This is the boom that carries the two tail rotors of a drone. Distances run forward from the rotor axis. Slit clamps with a bore of 30.1 mm, each 10 mm wide, grip it at 20.5 mm (rotors), and at 244 and 295 mm (frame). Screws with a 2.5 mm dog point enter from the right at 20.5 and 244 mm and must keep the rotors upright. A 6 mm spacer passes vertically through it at 45 mm, for a cover's screw. Four leads of 3.2 mm and two of 1.4 mm run inside and leave at the front. The rotors lift up to 52 N, gusts included; a few millimetres of bend are acceptable. It should be light and cheap, at 20 a year, and stand rain.

The clamps fix the outside at 30 mm; material and wall are mine. Bending is worst at the rear face of the first frame clamp, 239 mm from the rotor axis: 52 N makes 12.4 N m there. A 1 mm wall has a section modulus of 639 mm³, so the stress is 19 MPa, well within phenolic laminate. At 7.5 GPa it bends up to 4.2 mm, counting the stretch between the two frame clamps, which bends too. Carbon would bend less, but costs more, and this bend is allowed.

The 28 mm bore leaves room for the leads on both sides of the spacer. I saw the tube to 284.5 mm, so that it ends flush with the outer faces of the first and last clamps. Two 2.6 mm holes in the right wall take the dog points, and a 6.1 mm hole goes right through for the spacer. All are drilled in one jig, because the angle between them sets the rotors upright.

The part in CadQuery (millimetres):

```python
"""Tail spar."""

import cadquery as cq

TAIL_X = -386  # axis of the tail rotors on the drone, where SPAR_CLAMPS is measured too; the part's own x starts at this axis
TUBE_D, TUBE_WALL = 30, 1
TAIL_BOLT_S = 45
SPACER_D = 6  # spacer through the tube, where the cover's screw would crush it
MOUNT_S = 20.5
CLAMP_W = 10
DOG_D = 2.5
TUBE_END_S = MOUNT_S - CLAMP_W / 2
SPAR_CLAMPS = (-142, -91)
SPAR_END_X = SPAR_CLAMPS[1] + CLAMP_W / 2

SPAR_END, SPAR_HOLES, SPAR_DOGS = SPAR_END_X - TAIL_X, [(TAIL_BOLT_S, SPACER_D + 0.1)], [MOUNT_S, SPAR_CLAMPS[0] - TAIL_X]
DOG_HOLE = DOG_D + 0.1
end = SPAR_END
holes = SPAR_HOLES
dogs = SPAR_DOGS

piece = (
    cq.Workplane("YZ")
    .workplane(offset=TUBE_END_S)
    .circle(TUBE_D / 2)
    .circle(TUBE_D / 2 - TUBE_WALL)
    .extrude(end - TUBE_END_S)
)
for s, d in holes:
    piece = piece.cut(cq.Workplane("XY").center(s, 0).circle(d / 2).extrude(TUBE_D, both=True))
piece = piece.cut(cq.Workplane("XZ").pushPoints([(s, 0) for s in dogs]).circle(DOG_HOLE / 2).extrude(TUBE_D))

result = piece
```
